Job: hold two flexible sensor bars down on the back of a finger's first phalanx while they slide lengthwise.

The bars are 2.4 mm square rubber. Midway along the guide their centres are 7.2 mm apart and 1.35 mm above the surface that the guide stands on. They spread apart toward the fingertip, each by up to 1.8° from the finger's line. Each fist slides them by up to 16 mm, and they lift against the guide with an estimated 1 N each.

The guide sits on stretch cloth. On the smallest finger the cloth is 22 mm wide and lies straight for 18 mm between two joints. On the thumb it sits on a foam pad, 16 mm across and 12 mm along. It must stay put when the glove is pulled on and off. Sharp edges would cut the bars. Quantity: 50 a year.

Two bars must slide freely but not lift, on a soft base. Thin brass sheet suits this: 0.3 mm folds tightly and weighs little, and a dry PTFE film lets the rubber slide. At 50 a year, laser cutting and folding over mandrels need no press tool.

One strip is folded into two tunnels, open toward the cloth, 2.9 mm wide and high inside and 7.2 mm apart. Each bar has 0.25 mm of play per side. Over the 10.5 mm length a bar leaning by 1.8° strays only 0.16 mm either way from the middle, so straight, parallel tunnels are enough.

Flat flanges bring the width to 18 mm, within the smallest finger's 22. Six 1 mm stitch holes, at the sides and between the tunnels, tie the guide to the cloth. The outer ones lie 7.4 mm from the middle, so they still fall on the 16 mm pad. Corners are rounded by 1.2 mm, and tumbling takes the edge off the tunnel mouths.

The part in CadQuery (millimetres):

```python
"""Twin guide."""

import cadquery as cq

BRASS, BRASS_R, STITCH_D, FLANGE_R = 0.3, 0.3, 1, 1.2
TUNNEL_W = 2.9
TUNNEL_H = 2.9
TWIN_PITCH, TWIN_SPAN, TWIN_L = 7.2, 18, 10.5
TWIN_STITCHES = [(x, y) for x in (-7.4, 0, 7.4) for y in (-3, 3)]


def hat_corners(span, tunnels, width, low, high):
    """One side of a sheet folded into tunnels of the given width, from flange level low to roof level high."""
    half = width / 2
    return [(-span / 2, low), *(p for x in tunnels for p in ((x - half, low), (x - half, high), (x + half, high), (x + half, low))), (span / 2, low)]


tunnels = [-TWIN_PITCH / 2, TWIN_PITCH / 2]
top = hat_corners(TWIN_SPAN, tunnels, TUNNEL_W + 2 * BRASS, BRASS, TUNNEL_H + BRASS)
bottom = hat_corners(TWIN_SPAN, tunnels, TUNNEL_W, 0, TUNNEL_H)
middle = (TUNNEL_H + BRASS) / 2


def is_fold(edge):
    """Whether the edge lies at a fold, not at the end of a flange."""
    return abs(edge.Center().x) < TWIN_SPAN / 2 - BRASS


def is_outside(edge):
    """Whether the edge lies on the lowest or the highest face of the sheet."""
    return abs(edge.Center().z - middle) > middle - BRASS / 2


guide = cq.Workplane("XZ").polyline(top + bottom[::-1]).close().extrude(TWIN_L / 2, both=True)

# inside, then outside of the folds
guide = guide.edges("|Y").filter(lambda e: is_fold(e) and not is_outside(e)).fillet(BRASS_R)
guide = guide.edges("|Y").filter(lambda e: is_fold(e) and is_outside(e)).fillet(BRASS_R + BRASS)

# flange corners
guide = guide.edges("|Z").edges("<X or >X").fillet(FLANGE_R)

# stitch holes
stitches = cq.Workplane("XY").pushPoints(TWIN_STITCHES).circle(STITCH_D / 2).extrude(BRASS)

result = guide.cut(stitches)
```
